- Lower plate of a two-axis levelling head; it rides on a lift inside a bellows of 244 mm bore.
- Datum: centre of the underside, mm.
- Four posts below at (88, 25), (25, 88), (10, −90), (−90, 10); four above at (45, 45), (−60, −60), (45, −80), (−80, 45). All are 20 mm across, tapped M8.
- Two size 17 motors hang below at (70, −21) and (−21, 70): pilot 22 × 2, M3 threads on a 31 mm square, taking M3 × 12 screws.
- Two upright 10 mm shafts above at (98, −21) and (−21, 98), tapped M5 at the foot. They must stand true to the motors' screws.
- Spring anchor, M6 stud 7.5 long, above at (62, 62), pull 58 N.
- Cables rise at (26, −62) and (−62, 26), plugs to 20 mm.
- Each motor pushes or pulls 190 N; about 150 N rests on the plate.
- 20 a year.

Most of this plate is holes in one plane, which suits a laser: one blank of 8 mm 6061, then drilling and tapping for the few that need it. At 232 mm across it clears the bellows by 6 mm all round.

The 8 mm thickness suits the fasteners. An M3 × 12 screw leaves 4 mm for the motor's thread, and the anchor's 7.5 mm stud ends inside the plate.

The shafts need more than a laser-cut edge. Each gets a bored 10 mm seat, 3 mm deep in the top face, over a 5.5 mm hole for its screw; 5 mm stays under the seat to clamp. The motors' pilots drop into 22.4 mm holes, which leave a little room to line each screw up with its shaft.

The posts' eight holes are 9 mm. Holes of 24 mm pass the cable plugs. An 84 mm opening near the middle, away from every load, takes out 120 g that the lift would otherwise raise. The aluminium stays bare, since the bellows keeps it dry.

The model, in build123d:

```python
"""Head base."""

from build123d import *

PLATE_T = 8
LIFT_POSTS = [(88, 25), (25, 88), (10, -90), (-90, 10)]
HEAD_D = 232
HEAD_POSTS = [(45, 45), (-60, -60), (45, -80), (-80, 45)]
SLIDER_SIDE = -21
SCREW_R = 70
SHAFT_R = 98
SWITCH_R = 48
LEVEL_MOTOR_PITCH = 31
SHAFT_D = 10
SHAFT_SEAT = 3
HEAD_WAY = (26, -62)
BIAS_AT = (62, 62)
CLEAR = {2.5: 2.9, 3: 3.4, 4: 4.5, 5: 5.5, 6: 6.6, 8: 9}
CUT = Mode.SUBTRACT
CENTRE = [(0, 0)]


def corners_of(w, h):
    return [(x * w / 2, y * h / 2) for x in (-1, 1) for y in (-1, 1)]


def about(centres, points):
    return [(cx + x, cy + y) for cx, cy in centres for x, y in points]


def both_axes(*points):
    """Places of the roll drive, then those of the pitch drive, which is its mirror image in the diagonal."""
    return [*points, *[(y, x) for x, y in points]]


def discs(d, points=CENTRE):
    with BuildSketch() as sketch:
        with Locations(*points):
            Circle(d / 2)
    return sketch.sketch


def prism(sketch, axis, a, b, mode=Mode.ADD):
    """Extrudes a sketch from a to b along "x" (drawn in y, z), "y" (x, z), "z" (x, y) or a plane's normal."""
    low, high = sorted((a, b))
    plane = axis.offset(low) if isinstance(axis, Plane) else {"x": Plane.YZ.offset(low), "y": Plane.XZ.offset(-high), "z": Plane.XY.offset(low)}[axis]
    extrude((plane.location * sketch).faces(), high - low, dir=plane.z_dir, mode=mode)


def holes(d, points, axis, a, b):
    prism(discs(d, points), axis, a, b, CUT)


LEVEL_SCREWS_AT, SHAFTS_AT, LEVEL_SWITCHES_AT = (both_axes((r, SLIDER_SIDE)) for r in (SCREW_R, SHAFT_R, SWITCH_R))
LEVEL_MOTOR_SCREWS = about(LEVEL_SCREWS_AT, corners_of(LEVEL_MOTOR_PITCH, LEVEL_MOTOR_PITCH))

through = ("z", 0, PLATE_T)
with BuildPart() as part:
    prism(discs(HEAD_D), *through)
    holes(CLEAR[8], LIFT_POSTS + HEAD_POSTS, *through)
    holes(22.4, LEVEL_SCREWS_AT, *through)  # NEMA 17 pilot
    holes(CLEAR[3], LEVEL_MOTOR_SCREWS, *through)
    holes(CLEAR[5], SHAFTS_AT, *through)
    holes(SHAFT_D, SHAFTS_AT, "z", PLATE_T - SHAFT_SEAT, PLATE_T)
    holes(6, [BIAS_AT], *through)
    holes(24, both_axes(HEAD_WAY, (74, -62)), *through)
    holes(84, [(-6, -6)], *through)
    holes(30, both_axes((-26, -88)), *through)

result = part.part
```
